- Cross plate between the two side frames of a small camera drone. Three are used, at 6,000 a year; the rear two hold the tube that stiffens the tail boom.
- Datum: the tube's axis, midway between the frames.
- Side frames: inner faces at 52 mm to each side, 3 mm thick, each with an upright slot 14.3 x 3.3 mm centred on the axis.
- Tube: 16 mm outside, glued in.
- Load: the tail weighs about 0.3 kg, so 9 N in a 3 g turn, 560 mm behind the rearmost plate. The next plate is 110 mm ahead of it.
- Servo and video leads pass on both sides of the tube, about 24 to 30 mm out. The largest plug is 10.4 x 6.8 mm.
- Room below the axis: 18 mm.

If the tube alone holds the tail, the rearmost plate sees 9 × (560 + 110) / 110 = 55 N. On the tube's 16 mm width and a 3 mm plate that is 1.1 MPa, so laser-cut 3 mm birch plywood is ample. It also matches the frames' slots.

The plate is 104 mm wide between the frames and 28 mm high, which leaves 4 mm over the body's floor. A 14 mm high tab at each end reaches through its frame and ends flush with the outer face. The tube's hole is 16.2 mm, a sliding fit with room for glue.

Two openings, 32 x 16 mm, lie 29 mm to each side. They pass the plugs with their leads on, and leave 6 mm of wood above and below as the two chords that carry load to the frames. The same outline serves at all three places.

CAD program (OpenSCAD, mm):

```openscad
// Former.

$fn = 96;

WING_ROOT = 58;
PLY = 3;
FRAME_Y = WING_ROOT - PLY;
FRAME_HALF = FRAME_Y - PLY;
FORMER_HIGH = 28;
TAB = 14;
BOOM_D = 16;
SLOT_PITCH = 58;
SLOT_LONG = 32;
SLOT_HIGH = FORMER_HIGH - 12;

module slot(length, height) {
    hull()
        for (side = [-1, 1])
            translate([side * (length - height) / 2, 0])
                circle(d = height);
}

module former() {
    linear_extrude(height = PLY)
        difference() {
            union() {
                square([2 * FRAME_HALF, FORMER_HIGH], center = true);
                square([2 * FRAME_Y, TAB], center = true);
            }
            circle(r = BOOM_D / 2 + 0.1);
            for (side = [-1, 1])
                translate([side * SLOT_PITCH / 2, 0])
                    slot(SLOT_LONG, SLOT_HIGH);
        }
}

former();
```
